- Links a hydraulic syringe's rod end to the pin it drives, on a classroom robot arm. They work in pairs. Datum: the pin, an M3 screw; x points away from the syringe.
- The rod end is a 2.5 mm plate with its face at x = -11. It offers a closed slot or a notch open at the edge, 5.2 mm wide, for a 2.5 mm sheet.
- Washers 16 mm across may lie beside the plate on the same pin.
- Worst load on one plate: 20 N toward the syringe, 10 N away from it.
- In most places the pin turns in the plate through part of a turn.
- Humidity changes with the seasons. 30,000 a year.

Flat and loaded in its own plane, this is a natural laser part in 2.5 mm plywood.

The end is round, R6 about a 3.2 mm hole, which leaves 4.4 mm of wood all round. A 20 N push on a 3 mm screw in 2.5 mm sheet is 2.7 MPa of bearing pressure. Behind the pin the plate runs back at its full 12 mm width and seats squarely on the rod end, so a push goes through the shoulders and not the glue.

A tab 5 mm wide and 2.5 mm deep locates it. In an open notch only one 12.5 mm² face of the tab is glued, so a 10 N pull asks 0.8 MPa of it. Chamfers of 0.4 mm help it in.

The model, in CadQuery:

```python
"""Eye plate. The origin is the pin; the tab points to -x."""

import cadquery as cq

T = 2.5  # basswood model plywood, sanded; set to each batch as measured (2.3 to 2.7), and every slot and stack follows
PIVOT_HOLE = 3.2  # runs on an M3 screw
SMALL_TAB = 5
LEAD_IN = 0.4  # on the corners of each tab
EYE_L = 11
EYE_W = 12

tab = (
    cq.Workplane("XY")
    .center(-EYE_L - T / 2, 0)
    .rect(T, SMALL_TAB)
    .extrude(T)
    .edges("|Z and <X")
    .chamfer(LEAD_IN)
)

plate = (
    cq.Workplane("XY")
    .moveTo(0, -EYE_W / 2)
    .threePointArc((EYE_W / 2, 0), (0, EYE_W / 2))
    .lineTo(-EYE_L, EYE_W / 2)
    .lineTo(-EYE_L, -EYE_W / 2)
    .close()
    .extrude(T)
    .union(tab)
    .faces(">Z")
    .workplane(origin=(0, 0, 0))
    .hole(PIVOT_HOLE)
)

result = plate
```
